A robot's base motor turns the hollow input of its reducer through this gear, at up to 1,250 rpm and with 650 N at the teeth at peak. The driving pinion has 24 teeth of module 2, an axis 97 mm away, and teeth from 2 mm below to 16 mm above the input's end face, which is the datum; the input offers a 68 mm pilot 6 mm high and six M5 threads on an 82 mm circle. A fixed cable tube of 55 mm runs through the middle, and a 65 × 85 × 10 mm ball bearing, 15.5 mm above the datum, steadies the upper end. The gear runs in grease, and 1,500 are made a year.

Centre distance and module settle the teeth: 2 × 97 / 2 − 24 = 73. They are 14 mm wide, inside the pinion's 18, so a small error in height costs no contact.

The gear is turned from tube in 16MnCr5, hobbed and case-hardened. Pilot and journal are ground afterwards, because they decide how true it runs. The 58 mm bore clears the cable tube by 1.5 mm all round and still leaves 3.5 mm of wall under the bearing. The journal is 0.02 mm over 65, for a light press fit, and a 70 mm shoulder sets the bearing's height.

The M5 heads are sunk 6 mm, flush within a millimetre of the gear's face, with 8 mm of steel below them. Their counterbores pass the shoulder by 1 mm.

The model, in CadQuery:

```python
"""Centre gear."""

from math import acos, cos, degrees, pi, radians, sin, tan
import cadquery as cq

LEAD = 0.5
CLEARANCE = {3: 3.4, 4: 4.5, 5: 5.5, 6: 6.6, 8: 9, 10: 11}
COUNTERBORE = {3: 6.5, 4: 8, 5: 10, 6: 11, 8: 14, 10: 18}


def polar(radius, angle):
    return radius * cos(radians(angle)), radius * sin(radians(angle))


def cut_teeth(blank, module, teeth, width):
    """Involute teeth, 20 degrees, with one tooth on the x axis."""
    pitch = module * teeth / 2
    root, beyond = pitch - 1.25 * module, pitch + 1.1 * module
    middle = 180 / teeth
    right, left = [
        [polar(r, middle + side * half_gap(module, teeth, r)) for r in (root, pitch, beyond)]
        for side in (-1, 1)
    ]
    gap = (
        cq.Workplane("XY")
        .moveTo(*right[0])
        .threePointArc(right[1], right[2])
        .lineTo(*polar(beyond + module, middle))
        .lineTo(*left[2])
        .threePointArc(left[1], left[0])
        .close()
        .extrude(width)
        .val()
    )
    gaps = cq.Workplane("XY").polarArray(0, 0, 360, teeth).eachpoint(lambda at: gap.moved(at))
    return blank.cut(gaps)


BACKLASH = 0.05  # of the module, off each tooth of a spur gear; the reduction that follows leaves under 0.5 minutes of it


def half_gap(module, teeth, radius, backlash=BACKLASH):
    """Half the angle between two teeth at a radius."""
    slope = acos(min(module * teeth / 2 * cos(radians(20)) / radius, 1))
    return degrees((pi / 2 + backlash) / teeth + tan(slope) - slope - tan(radians(20)) + radians(20))


J1_MODULE, J1_TEETH = 2, (24, 73)
CENTRE_GEAR_FACE = 305
CENTRE_BEARING, CENTRE_BEARING_AT = (65, 85, 10), 320.5  # holds the centre gear's upper end; the lower one runs in the reducer
SCREW_COUNT, SCREW_CIRCLE, SCREW_SIZE, SCREW_GRIP = 6, 82, 5, 8
CENTRE_GEAR_WIDTH, CENTRE_GEAR_BORE, CENTRE_GEAR_PILOT, CENTRE_FIT = 14, 68, 7, CENTRE_BEARING[0] + 0.02
CENTRE_JOURNAL = (CENTRE_BEARING_AT - CENTRE_GEAR_FACE, CENTRE_BEARING_AT - CENTRE_GEAR_FACE + CENTRE_BEARING[2])

tip = J1_MODULE * (J1_TEETH[1] + 2) / 2
shoulder, journal = 70 / 2, CENTRE_FIT / 2
pilot, bore = CENTRE_GEAR_BORE / 2, 58 / 2
seat, top = CENTRE_JOURNAL

# The half section (radius, z), with every outside corner chamfered
CENTRE_GEAR = [
    (pilot + LEAD, 0),
    (tip - LEAD, 0),
    (tip, LEAD),
    (tip, CENTRE_GEAR_WIDTH - LEAD),
    (tip - LEAD, CENTRE_GEAR_WIDTH),
    (shoulder, CENTRE_GEAR_WIDTH),
    (shoulder, seat - LEAD),
    (shoulder - LEAD, seat),
    (journal, seat),
    (journal, top - LEAD),
    (journal - LEAD, top),
    (bore + LEAD, top),
    (bore, top - LEAD),
    (bore, CENTRE_GEAR_PILOT + LEAD),
    (bore + LEAD, CENTRE_GEAR_PILOT),
    (pilot, CENTRE_GEAR_PILOT),
    (pilot, LEAD),
]

gear = (
    cq.Workplane("XZ")
    .polyline(CENTRE_GEAR)
    .close()
    .revolve(360, (0, 0, 0), (0, 1, 0))
)

# Counterbored screw holes
gear = (
    gear.copyWorkplane(cq.Workplane("XY", origin=(0, 0, CENTRE_GEAR_WIDTH)))
    .polarArray(SCREW_CIRCLE / 2, -90 - 180 / J1_TEETH[1], 360, SCREW_COUNT)
    .cboreHole(CLEARANCE[SCREW_SIZE], COUNTERBORE[SCREW_SIZE], CENTRE_GEAR_WIDTH - SCREW_GRIP)
)

gear = cut_teeth(gear, J1_MODULE, J1_TEETH[1], CENTRE_GEAR_WIDTH)

result = gear
```
